- Function: opens and shuts five shutter blades together by turning 5.9° at most, within a few milliseconds.
- Datum: optical axis, blades shut, angles anticlockwise.
- Bearing: a fixed hub of 15.57 mm radius. The groove round it is 0.9 mm deep and reaches 19.35 mm radius, with pockets of 2.7 mm radius along the paths of the two studs.
- Support: five fixed collars under the ring reach inward to 18.8 mm radius.
- Blade drive: five pins with 1.025 mm tenons at 18 mm radius, at 23.4° + 72° steps.
- Input: two studs at 18.5 mm radius, at 197 and 332°, with necks of 2.38 mm between shoulders of 2.9 mm. One is struck by a lever, 3.7 mm above the ring, with an estimated 110 N; the other takes a closing spring of up to 3.5 N.
- No grease may reach the blades.
- 1,000 a year.

Low inertia and wear count most here, so the ring is a flat one of hard 301 stainless sheet, 0.8 mm thick. It is laser cut with the bore and the seven holes 0.1 mm small in diameter, as the laser holds only about ±0.05 mm, too coarse for the pins' 0.025 mm press fit and the gap at the hub. The bore is then ground to size and the holes are reamed to H7. The ring needs no coating that could rub off near the blades.

The bore, 15.6 mm in radius, runs 0.03 mm clear of the hub. The rim ends at 19.2 mm, which lets the ring rest on the collars by 0.4 mm.

A 2.4 mm stud hole at 18.5 mm radius would break through that rim by 0.5 mm. I therefore add a round ear at each stud, which leaves 1.2 mm of metal all round. The struck stud bears with 110 / (2.4 × 0.8) = 57 MPa, little for this steel; the blow also tilts the stud, and that is to be tested. The five 1 mm holes hold the blade pins by a press fit and keep 0.7 mm to the rim.

The model, in CadQuery:

```python
"""Blade ring."""

from math import asin, cos, degrees, radians, sin
import cadquery as cq

AXIS = (0, 0)


def at(r, angle, centre=AXIS):
    return centre[0] + r * cos(radians(angle)), centre[1] + r * sin(radians(angle))


SHEET = 0.8
PIN = 1
BLADES, BLADE_PIVOT, BLADE_PIN_R, BLADE_SWING, BLADE_A = 5, at(20.2, 0), 18, 41, 26
BLADE_TURN = 2 * degrees(asin(BLADE_PIVOT[0] * sin(radians(BLADE_SWING / 2)) / BLADE_PIN_R)) - BLADE_SWING
BLADE_ANGLES = [BLADE_A + k * 360 / BLADES for k in range(BLADES)]
BLADE_RING_R = (15.6, 19.2)
DRIVE_TENON = 2.4
DRIVERS = [at(18.5, 197), at(18.5, 332)]  # studs for the leaf lever and the closing spring

RING_PINS = [at(BLADE_PIN_R, a - BLADE_TURN / 2) for a in BLADE_ANGLES]

inner, outer = BLADE_RING_R
ring = (
    cq.Workplane("XY")
    .circle(outer)
    .circle(inner)
    .extrude(SHEET)
    .pushPoints(DRIVERS)
    .circle(DRIVE_TENON)
    .extrude(SHEET)
    .faces(">Z")
    .workplane(origin=(0, 0, 0))
    .pushPoints(RING_PINS)
    .hole(PIN)
    .pushPoints(DRIVERS)
    .hole(DRIVE_TENON)
)

result = ring
```
